To unlock a folding drone arm, the user presses its hinge pin down by 2.1 mm with a thumb; this part sits on the pin, takes the thumb, and passes the return spring's force to the pin. On the hinge axis, measured from the top of the fork's upper lug, the pin ends 4.4 mm up, is 4.98 mm in diameter and has an M3 thread in its end. The spring, 9.6 mm outside with 0.9 mm wire, stands 1 mm below the lug's top and must be 7.4 mm long at rest, where it gives 12 N; it gives 19 N when pressed. The fork's wall stands beside it, 12.3 mm from the axis. The part turns with the pin and is used outdoors with gloves. 600 a year.

With 19 N to press through a glove, the thumb needs more than a pin's end. A round body of 13.6 mm therefore runs out into a rest that reaches 11.3 mm from the axis, 1 mm short of the fork's wall, and rises toward its tip.

PA12 from the powder bed gives this free shape without a mould, and is strong enough for a thumb's push.

The underside stands 2.4 mm above the lug, so 0.3 mm is left after the full stroke. A ring groove 4 mm deep takes the spring: with the spring's foot 1 mm below the lug, that makes 2.4 + 4 + 1 = 7.4 mm. The groove leaves 0.3 mm around the coil inside and out.

A socket of 5.1 mm, 2 mm deep, centres the piece on the pin. One countersunk M3 screw holds it, with its head sunk so that the thumb doesn't feel an edge.

The part in build123d (millimetres):

```python
"""Thumb piece. The origin is on the hinge axis at the piece's underside, 2.4 above the top of the fork's upper lug; z points up."""

import math
from build123d import *

SEAM = 0.3
PIN_D = 5
BUSH_L = 3.5
FLANGE_T = 0.5
REAR_Z = 63
REAR_KNUCKLE = 18
REAR_EARS = (REAR_Z - REAR_KNUCKLE / 2, REAR_Z + REAR_KNUCKLE / 2)
DROP = 2.1
TOOTH_GAP = 0.6
LUG_GAP = (REAR_EARS[0] - DROP, REAR_EARS[1] + TOOTH_GAP)
LUG_Z = (LUG_GAP[0] - 3.7, LUG_GAP[1] + 5)
THUMB_R = 6.8
THUMB_H = 5.5
THUMB_Z = LUG_Z[1] + DROP + SEAM
THUMB_SOCKET = 2
BUSH_Z = LUG_GAP[1] + BUSH_L  # the upper bush is sunk in its lug, and the spring stands on its flange
HINGE_SPRING_D = 9.6
HINGE_SPRING_WIRE = 0.9
HINGE_SPRING_L = 7.4
THUMB = [(0, -5.8, 5.8, 0.5, 4.9, 1.2), (4, -5.2, 5.2, 0.6, 5.8, 1.4), (8, -4.3, 4.3, 2.2, 8.8, 1.6), (11.3, -3.4, 3.4, 5.5, 10.5, 1.6)]  # x, y, y, z, z, corner
Z = Vector(0, 0, 1)
FOOT = (Align.CENTER, Align.CENTER, Align.MIN)
ADD = Mode.ADD
CUT = Mode.SUBTRACT


def at(point, way=Z):
    """A place at that point whose z axis points that way."""
    return Plane(point, z_dir=way).location


def rods(spots, way, d, length, mode=ADD):
    with Locations(*[at(p, way) for p in spots]):
        Cylinder(d / 2, length, align=FOOT, mode=mode)


def bores(spots, way, d, depth):
    rods(spots, way, d, depth, CUT)


def countersinks(spots, way, d=4.6):
    with Locations(*[at(p, way) for p in spots]):
        Cone(d / 2, 0, d / 2, align=FOOT, mode=CUT)


def panel(u, v, r):
    """A rectangle between those limits, with round corners."""
    with BuildSketch(mode=Mode.PRIVATE) as s:
        with Locations((sum(u) / 2, sum(v) / 2)):
            RectangleRounded(abs(u[1] - u[0]), abs(v[1] - v[0]), r)
    return s.sketch


def outline(points, r=0):
    with BuildSketch(mode=Mode.PRIVATE) as s:
        turn = sum(a[0] * b[1] - a[1] * b[0] for a, b in zip(points, [*points[1:], points[0]]))
        Polygon(*(points if turn > 0 else points[::-1]), align=None)
        if r:
            fillet(s.vertices(), r)
    return s.sketch


def turned(profile, mode=ADD):
    """Radii and heights, revolved about z."""
    revolve(Plane.XZ * outline(profile), Axis.Z, mode=mode)


def even(rows, count):
    """Rows at even steps, on curves that pass through the given ones and never overshoot them."""
    steps = [math.hypot(b[0] - a[0], max(abs(v - u) for u, v in zip(a[1:], b[1:]))) ** 0.5 for a, b in zip(rows, rows[1:])]
    rates = [[(v - u) / h for u, v in zip(a, b)] for a, b, h in zip(rows, rows[1:], steps)]
    slopes = [rates[0], *([2 * p * q / (p + q) if p * q > 0 else 0 for p, q in zip(a, b)] for a, b in zip(rates, rates[1:])), rates[-1]]
    out = []
    for i in range(count):
        s, k = i * sum(steps) / (count - 1), 0
        while k < len(steps) - 1 and s > steps[k]:
            s, k = s - steps[k], k + 1
        t, h = s / steps[k], steps[k]
        out.append([(1 + 2 * t) * (1 - t) ** 2 * a + t * (1 - t) ** 2 * h * p + t * t * (3 - 2 * t) * b + t * t * (t - 1) * h * q for a, b, p, q in zip(rows[k], rows[k + 1], slopes[k], slopes[k + 1])])
    return out


def limb(rows, plane, wall=0, count=14):
    """A smooth bar through rounded rectangles stacked on that plane; with a wall, the room inside it."""
    return Solid.make_loft([(plane.offset(h) * panel((u0 + wall, u1 - wall), (v0 + wall, v1 - wall), r - wall)).wire() for h, u0, u1, v0, v1, r in even(rows, count)])


rest, roof, (inner, outer) = limb(THUMB, Plane.YZ, count=10), BUSH_Z + FLANGE_T + HINGE_SPRING_L - THUMB_Z, (HINGE_SPRING_D / 2 - HINGE_SPRING_WIRE - 0.3, HINGE_SPRING_D / 2 + 0.3)
with BuildPart() as p:
    Cylinder(THUMB_R, THUMB_H, align=FOOT)
    fillet(p.faces().sort_by(Axis.Z)[-1].edges(), 1.4)
    add(rest)
    fillet(p.faces().sort_by(Axis.X)[-1].edges(), 0.8)
    turned([(inner, 0), (outer, 0), (outer, roof), (inner, roof)], CUT)  # the spring's seat
    bores([(0, 0, 0)], Z, PIN_D + 0.1, THUMB_SOCKET)
    bores([(0, 0, 0)], Z, 3.4, THUMB_H)
    bores([(0, 0, THUMB_H)], Z, 6.9, 10)
    countersinks([(0, 0, THUMB_H)], -Z, 6.8)

result = p.part
```
